Part: one half of the elevator on a drone's tailplane, 200 a year, the same piece left and right.

Measure from its own middle. The bay lets it reach 283 mm each way. The tailplane is 14.8 mm deep at the hinge line, and its fixed ends taper to 2.4 mm at the trailing edge, 47 mm behind the hinge. Two bought hinge points sit at y = ±197.6. Each has a 3 mm leg entering from the front, and a fork whose 3 mm leg reaches 16 mm behind the hinge. Travel is 25 degrees each way.

A 2.5 mm thick control horn enters the underside at y = 20.25, with a tang from 8 to 21 mm behind the hinge and 5 mm deep. Air load gives 0.56 N m at 35 m/s; a stalled servo can push the rod with 120 N. Used outdoors, and it should add little weight behind the balance point.

A solid piece of cedar, routed and painted, does this without skins, ribs or a mould. At about 0.37 g/cm³ its 273 cm³ weigh some 100 g.

The section is a round nose of about 7.3 mm radius about the hinge, then two flat flanks down to 2.4 mm. The nose keeps the gap to the tailplane constant through the travel, and flat flanks are simple to rout. Length is 565.2 mm.

At each hinge a 9.5 mm counterbore opens the nose, because the fixed leg must swing 25 degrees each way inside it. A 3.1 mm hole runs on to 17 mm behind the hinge for the fork's leg.

The horn's slot is 2.6 mm wide and a little over 5 mm deep, leaving roughly 4 mm of wood above its thin end. The hinge holes are symmetrical about the middle, so one piece serves both sides.

The model, in FreeCAD:

```python
"""Elevator."""

import math
import FreeCAD as App
import Part
from FreeCAD import Vector

BOND = 0.1
EDGE = 1.2
END_GAP = 0.8
STAB_EDGES = (2093, 2248)  # leading and trailing
STAB_FOIL = [(0, 0, 0), (1.25, 2.2, 2.2), (5, 4.1, 4.1), (10, 5.6, 5.6), (20, 6.7, 6.6), (30, 7, 6.2), (40, 6.8, 5.8), (50, 6.2, 5.4),
             (60, 5.3, 5), (70, 4.2, 4.2), (80, 2.9, 2.9), (90, 1.5, 1.5), (100, 0, 0)]
ELEVATOR_X, ELEVATOR_Y, ELEVATOR_THROW = 2201, 566, 25  # the split in the middle
COVER_MID = (9, -16)
BALL_Y = 9
BALL_W = 6
HORN_T = 2.5
HORN_TANG = (8, 21, 5)
HINGE_D, HINGE_LEGS, HINGE_INSET = 3, (20, 16), 85


def fair(xs, ys):
    """The curve that a batten takes through the points, as a function."""
    gaps = [b - a for a, b in zip(xs, xs[1:])]
    rates = [(b - a) / h for a, b, h in zip(ys, ys[1:], gaps)]
    lean, load = [0.0], [0.0]
    for k in range(1, len(gaps)):
        pivot = 2 * (gaps[k - 1] + gaps[k]) - gaps[k - 1] * lean[-1]
        load.append((6 * (rates[k] - rates[k - 1]) - gaps[k - 1] * load[-1]) / pivot)
        lean.append(gaps[k] / pivot)
    bend = [0.0] * len(xs)
    for k in range(len(gaps) - 1, 0, -1):
        bend[k] = load[k] - lean[k] * bend[k + 1]

    def value(x):
        k = min(max(sum(v <= x for v in xs) - 1, 0), len(gaps) - 1)
        t = (x - xs[k]) / gaps[k]
        return ys[k] * (1 - t) + ys[k + 1] * t + gaps[k] ** 2 / 6 * (((1 - t) ** 3 - 1 + t) * bend[k] + (t ** 3 - t) * bend[k + 1])
    return value


def rod(d, start, end):
    """A cylinder from one point to another."""
    way = end - start
    return Part.makeCylinder(d / 2, way.Length, start, way)


def drilled(d, start, end):
    """A hole that ends in the drill's point."""
    return rod(d, start, end).fuse(Part.makeCone(d / 2, 0, 0.3 * d, end, end - start))


def foil_height(table, edges, x, side):
    """Height of an aerofoil's upper (1) or lower (-1) surface at x."""
    chord = edges[1] - edges[0]
    share = (x - edges[0]) / chord
    curve = fair([math.sqrt(r[0]) for r in table], [r[1 if side > 0 else 2] for r in table])
    return side * (chord * curve(math.sqrt(100 * share)) / 100 + EDGE * share)


def hinge_section(table, edges, x):
    """Where a control surface is hinged at x: height of its axis, radius of its nose, and its chord."""
    top, bottom = foil_height(table, edges, x, 1), foil_height(table, edges, x, -1)
    return (top + bottom) / 2, (top - bottom) / 2 * 0.985, math.hypot(edges[1] - x, (top + bottom) / 2)


def flank(radius, chord):
    """The angle between a control surface's middle plane and its flanks."""
    return math.degrees(math.asin(radius / math.hypot(chord, EDGE)) - math.atan2(EDGE, chord))


def wedge(y, radius, chord):
    """Section of a control surface about its hinge: a round nose and two flat flanks."""
    tilt = math.radians(flank(radius, chord))
    x, z = radius * math.sin(tilt), radius * math.cos(tilt)
    corners = [Vector(x, y, -z), Vector(chord, y, -EDGE), Vector(chord, y, EDGE), Vector(x, y, z)]
    nose = Part.Arc(corners[-1], Vector(-radius, y, 0), corners[0]).toShape()
    return Part.Wire([nose] + [Part.LineSegment(a, b).toShape() for a, b in zip(corners, corners[1:])])


_, ELEVATOR_R, ELEVATOR_CHORD = hinge_section(STAB_FOIL, STAB_EDGES, ELEVATOR_X)


def hinge_bore(radius, throw):
    """Room in a nose for the fixed leg of a hinge to swing."""
    return math.ceil(2 * (HINGE_D / math.cos(math.radians(throw)) + 1.66 * radius * math.tan(math.radians(throw)) + 0.2)) / 2


HORN_Y = BALL_Y - COVER_MID[1] - BALL_W / 2 - 0.5 - HORN_T / 2  # from the surface's middle


def horn_slot():
    """In the lower flank, where the nose runs into it."""
    start, end, deep = HORN_TANG
    r = (HORN_T + BOND) / 2
    z = -ELEVATOR_R - BOND / 2
    outline = Part.Wire([
        Part.LineSegment(Vector(start, -r, z), Vector(end, -r, z)).toShape(),
        Part.Arc(Vector(end, -r, z), Vector(end + r, 0, z), Vector(end, r, z)).toShape(),
        Part.LineSegment(Vector(end, r, z), Vector(start, r, z)).toShape(),
        Part.Arc(Vector(start, r, z), Vector(start - r, 0, z), Vector(start, -r, z)).toShape(),
    ])
    slot = Part.Face(outline).extrude(Vector(0, 0, deep + 0.3))
    tilt = App.Rotation(Vector(0, 1, 0), -flank(ELEVATOR_R, ELEVATOR_CHORD))
    return slot.transformed(App.Placement(Vector(0, HORN_Y, 0), tilt).toMatrix())


def make_elevator():
    half = (ELEVATOR_Y - END_GAP) / 2
    flap = Part.Face(wedge(-half, ELEVATOR_R, ELEVATOR_CHORD)).extrude(Vector(0, 2 * half, 0))
    flap = flap.cut(horn_slot())
    bore = hinge_bore(ELEVATOR_R, ELEVATOR_THROW)
    for y in (HINGE_INSET - half, half - HINGE_INSET):
        flap = flap.cut(drilled(bore, Vector(-15, y, 0), Vector(3, y, 0)))
        flap = flap.cut(rod(HINGE_D + BOND, Vector(0, y, 0), Vector(HINGE_LEGS[1] + 1, y, 0)))
    return flap


result = make_elevator()
Part.show(result)
```
